The spindle turns a door's cam when the handle is swung by a quarter turn. Heights are z from the door's face, outward positive; the spindle's axis is the centre.

It runs in a plastic seat: floor at z -1, with a 22 mm recess above it, and a bore 12.3 at the floor that narrows by 1 degree a side down to its end at z -10. Two O-rings, 11.5 x 1.5, sit in the seat and grip the shaft.

The lever hinges at z 9 on a 3 mm spring pin, ISO 8752, which is pressed into the lever and is up to 3.5 across where no hole holds it. The lever's slot is 12.4 wide, roofed at z 12.5, and open from 7 mm on the lever's side to 7 mm on the other. A spring 6.1 wide and 6.5 across coils round that pin, with one leg towards the lever bearing on the spindle. Swung out, the lever's heel must land on the spindle at z 1.1, about 5 from the axis.

The cam, 2.66 thick with an 8.2 square hole, seats at z -10.3 under an M5 x 8 screw and 1.1 washer. Torque: 8 N·m. Yearly need: 2,000.

Fork, collar, shaft and square are all different sections on one axis, which would be slow to machine. I cast it in zinc, then cross-drill the fork and drill and tap the end.

The shaft is 12 mm at the collar and tapers by 1 degree, the same as the bore. That is its casting draft, and it leaves 0.15 mm all round. The 18 mm collar sits on the seat's floor, so the spindle can't be pulled through, and its top at z 1.1 is the lever's landing.

The fork is 11.6 mm wide, 0.4 mm free each side in the lever's slot. Its 6.4 mm gap takes the spring, and the gap's floor, 3.25 mm below the pin, carries the spring's leg. The cross hole is 3.6 mm, as the spring pin can open to 3.5 mm between the lever's cheeks: a hole of 3.2 mm would be 0.3 mm too small, and the pin would bind in the fork. At 3.6 mm there is 1.4 mm of zinc above the hole.

An 8 mm square drives the cam. 8 N·m twists it to about 80 MPa, bore included. It is 2.46 mm long, 0.2 less than the cam, so the screw clamps the cam and not the square. The M5 thread is 8.5 mm deep.

The model, in FreeCAD:

```python
"""Handle spindle."""

import FreeCAD as App
import Part
from FreeCAD import Vector
from math import cos, radians, sin, tan

HEAVY = 2.66
M5 = 5
SQUARE = 8
LEVER_W = 19
LEVER_FOOT = 8
POCKET_FLOOR = -1
PIVOT_Z = 9
PIVOT_HOLE = 3.6  # an ISO 8752 pin of 3 is up to 3.5 across between the lever's cheeks
LIFT = 50
SPINDLE_D = 12
SPINDLE_COLLAR = 18
SLEEVE_Z = -10
CAM_Z = SLEEVE_Z - 0.3
FORK_W, FORK_GAP, FORK_R, FORK_BACK, SPINDLE_TAP = 11.6, 6.4, 3.2, 6, (8.5, 14)
COIL_R = 2.8
COIL_WIRE = 0.9
COLLAR_TOP = PIVOT_Z - LEVER_W / 2 * sin(radians(LIFT)) - (PIVOT_Z - LEVER_FOOT) * cos(radians(LIFT))


def rounded_square(side, radius, z):
    c = side / 2 - radius
    centres = [(c, c), (-c, c), (-c, -c), (c, -c)]
    arcs = [
        Part.makeCircle(radius, Vector(x, y, z), Vector(0, 0, 1), 90 * i, 90 * (i + 1))
        for i, (x, y) in enumerate(centres)
    ]
    edges = []
    for i, arc in enumerate(arcs):
        following = arcs[(i + 1) % 4]
        edges += [arc, Part.makeLine(arc.Vertexes[-1].Point, following.Vertexes[0].Point)]
    return Part.Wire(edges)


def rectangle(x0, x1, y0, y1, z):
    return Part.makePolygon([
        Vector(x0, y0, z),
        Vector(x1, y0, z),
        Vector(x1, y1, z),
        Vector(x0, y1, z),
        Vector(x0, y0, z),
    ])


def spindle_casting():
    collar_r = SPINDLE_COLLAR / 2 - (COLLAR_TOP - POCKET_FLOOR) * tan(radians(3))
    spindle_r = SPINDLE_D / 2 - (POCKET_FLOOR - CAM_Z) * tan(radians(1))
    spindle = Part.makeCone(spindle_r, SPINDLE_D / 2, POCKET_FLOOR - CAM_Z, Vector(0, 0, CAM_Z))
    collar = Part.makeCone(
        SPINDLE_COLLAR / 2, collar_r, COLLAR_TOP - POCKET_FLOOR, Vector(0, 0, POCKET_FLOOR)
    )

    length = HEAVY - 0.2
    draft = length * tan(radians(2))
    root = rounded_square(SQUARE, 0.5, CAM_Z)
    tip = rounded_square(SQUARE - 2 * draft, 0.5 - draft, CAM_Z - length)
    square = Part.makeLoft([root, tip], True, True)

    # the fork; the spring's lower leg lies on the floor of its gap
    top = PIVOT_Z + FORK_R
    inset = (top - COLLAR_TOP) * tan(radians(1))
    fork = Part.makeLoft([
        rectangle(-FORK_W / 2, FORK_W / 2, -FORK_BACK, FORK_R, COLLAR_TOP),
        rectangle(-FORK_W / 2 + inset, FORK_W / 2 - inset, -FORK_BACK + inset, FORK_R - inset, top),
    ], True, True)
    top_edges = [
        e for e in fork.Edges
        if e.BoundBox.ZMin > top - 0.01 and e.BoundBox.YLength < 0.01
    ]
    fork = fork.makeFillet(FORK_R - 0.2, top_edges)

    floor = PIVOT_Z - COIL_R - COIL_WIRE / 2
    half = FORK_GAP / 2
    half_top = half + PIVOT_Z * tan(radians(1))
    y = -1.5 * FORK_BACK
    gap = Part.Face(Part.makePolygon([
        Vector(-half, y, floor),
        Vector(half, y, floor),
        Vector(half_top, y, floor + PIVOT_Z),
        Vector(-half_top, y, floor + PIVOT_Z),
        Vector(-half, y, floor),
    ])).extrude(Vector(0, 3 * FORK_BACK, 0))
    return spindle.multiFuse([collar, square, fork.cut(gap)])


end, (thread, drilled) = CAM_Z + 0.2 - HEAVY, SPINDLE_TAP
pivot = Part.makeCylinder(
    PIVOT_HOLE / 2, 2 * SPINDLE_D, Vector(-SPINDLE_D, 0, PIVOT_Z), Vector(1, 0, 0)
)
tapping = Part.makeCylinder(M5 / 2, thread, Vector(0, 0, end)).multiFuse([
    Part.makeCylinder(2.1, drilled, Vector(0, 0, end)),
    Part.makeCone(2.1, 0, 2.1 / tan(radians(59)), Vector(0, 0, end + drilled)),
]).removeSplitter()

result = spindle_casting().cut(pivot).cut(tapping).removeSplitter()
Part.show(result)
```
